- Eases the electric field at the end of a ceramic vacuum tube, where ceramic, metal and vacuum meet. The bottle is tested at 60 kV impulse.
- Datum: its seat on a stainless end plate, round a spigot 43.8 mm across and at least 1 mm high.
- The ceramic's end face is 6 mm inward from the datum. Its bore is 66 mm.
- A floating shield inside the tube starts 22.5 mm from the datum; keep at least 8 mm from it.
- At one end of the bottle a bellows, 42 mm across, runs through the middle.
- It works in high vacuum and is joined near 900 °C.
- Two per bottle, 24,000 a year, with one tool for both ends.

The junction is protected if smooth metal at the same potential reaches past it. I draw a 304L cup, 54 mm across and 13 mm high, so its rim stands 7 mm inside the ceramic. That leaves 9.5 mm to the floating shield.

A plain rim would put a cut edge in the strongest field. I flare it out and roll it back over 5 mm, to 61 mm across. The outer bends have a radius of 2 mm, and the cut edge faces back toward the plate. The rim clears the ceramic bore by 2.5 mm all round.

The 44 mm hole is pierced after drawing and has 0.2 mm of play on the spigot. Inside, the cup leaves 5.4 mm round the bellows. The sheet is 0.61 mm thick, and tumbling takes off burrs that could start a discharge.

The part in build123d (millimetres):

```python
"""End shield."""

from build123d import *

END_SHIELD = dict(d=54, high=13, t=0.61, bend=1.8, hole=44, flange=61, flare=1.4, skirt=5)


def drawn_cup(d, high, t, bend, hole, flange=0, flare=0, skirt=0, neck=0, neck_h=0, bead=()):
    """Floor on z = 0, mouth upward. A 45 degree cone leads from the neck to the wall."""
    corners = [(neck / 2, 0), *bead, (neck / 2, neck_h), (d / 2, neck_h + (d - neck) / 2)] if neck else [(d / 2, 0)]
    if skirt:
        mouth = [(d / 2, high - t), (flange / 2 - t, high - t), (flange / 2 - t, high - skirt)]
    else:
        mouth = [(d / 2, high - t), (flange / 2, high - t)] if flange else [(d / 2, high)]
    with BuildPart() as cup:
        with BuildSketch(Plane.XZ):
            with BuildLine():
                FilletPolyline((hole / 2, 0), *corners, *mouth, radius=[bend + t] * len(corners) + [flare] * (len(mouth) - 1))
                offset(amount=t, side=Side.LEFT)
            make_face()
        revolve(axis=Axis.Z)
    return cup.part


result = drawn_cup(**END_SHIELD)
```
